Close the front end of the control box on a driverless forklift. 200 a year.

The box's hood is bent from 3 mm mild steel sheet, open below and at both ends. Its outside is 750 wide and 382 high, with 45 mm bevels along both upper edges and bends of R9 outside. Its end is a bare 3 mm edge. A separate tray closes the bottom and stops 1 mm short of the hood's end; hood and ends lift off it together.

The forklift's mast moves back to about 110 mm from this end. No cable, switch or air passes through here. The panel should keep dust out, stiffen the hood's end, and leave no edge that cuts a hand when the hood is lifted.

As nothing passes through, the panel is one flat sheet without openings. It lies on the end of the hood and not inside it: the hood's bare edge is covered, and the seam can be welded all along.

The outline repeats the hood's outside, 750 × 382 with the 45 mm bevels and R9 at the bends, so both surfaces meet flush. In its own plane the flat sheet is stiff, and holds the hood's sides at their spacing.

It is 3 mm DC01, like the hood. Equal thickness heats evenly in the weld, and the two take the same powder coat. It adds only 3 mm towards the mast.

Laser cutting gives the outline with no tool. The edges on both faces are then ground to a 0.5 mm chamfer, for hands and for the coating.

CAD program (FreeCAD, mm):

```python
"""Box front."""

import FreeCAD as App
import Part
from FreeCAD import Vector

FORE = Vector(1, 0, 0)
EDGE_BREAK = 0.5  # ground on the cut edges of large pieces that a hand meets; small pieces are tumbled
BOX_HALF = 375
BOX_LOW = 1305
BOX_TOP = 1688
BOX_BEVEL = 45
BOX_T = 3


def cross_plate(corners, t):
    """A plate through corners (y, z) or (y, z, radius)."""
    points = [Vector(0, c[0], c[1]) for c in corners]
    plate = Part.Face(Part.makePolygon(points + points[:1])).extrude(FORE * t)
    for y, z, *radius in corners:
        if radius:
            middle = Vector(t / 2, y, z)
            edges = [e for e in plate.Edges if e.CenterOfMass.distanceToPoint(middle) < 0.001]
            plate = plate.makeFillet(radius[0], edges)
    return plate


def break_edges(plate):
    """Chamfers the outline of a plate's two faces."""
    edges = [e for e in plate.Edges if abs(e.Vertexes[0].X - e.Vertexes[-1].X) < 0.001]
    return plate.makeChamfer(EDGE_BREAK, edges)


BOX_SECTION = [(BOX_HALF, BOX_LOW + 1), (BOX_HALF, BOX_TOP - BOX_BEVEL), (BOX_HALF - BOX_BEVEL, BOX_TOP), (BOX_BEVEL - BOX_HALF, BOX_TOP), (-BOX_HALF, BOX_TOP - BOX_BEVEL), (-BOX_HALF, BOX_LOW + 1)]
HOOD_BEND = 6

front = cross_plate([BOX_SECTION[0], *[(y, z, HOOD_BEND + BOX_T) for y, z in BOX_SECTION[1:-1]], BOX_SECTION[-1]], BOX_T)

result = break_edges(front)
Part.show(result)
```
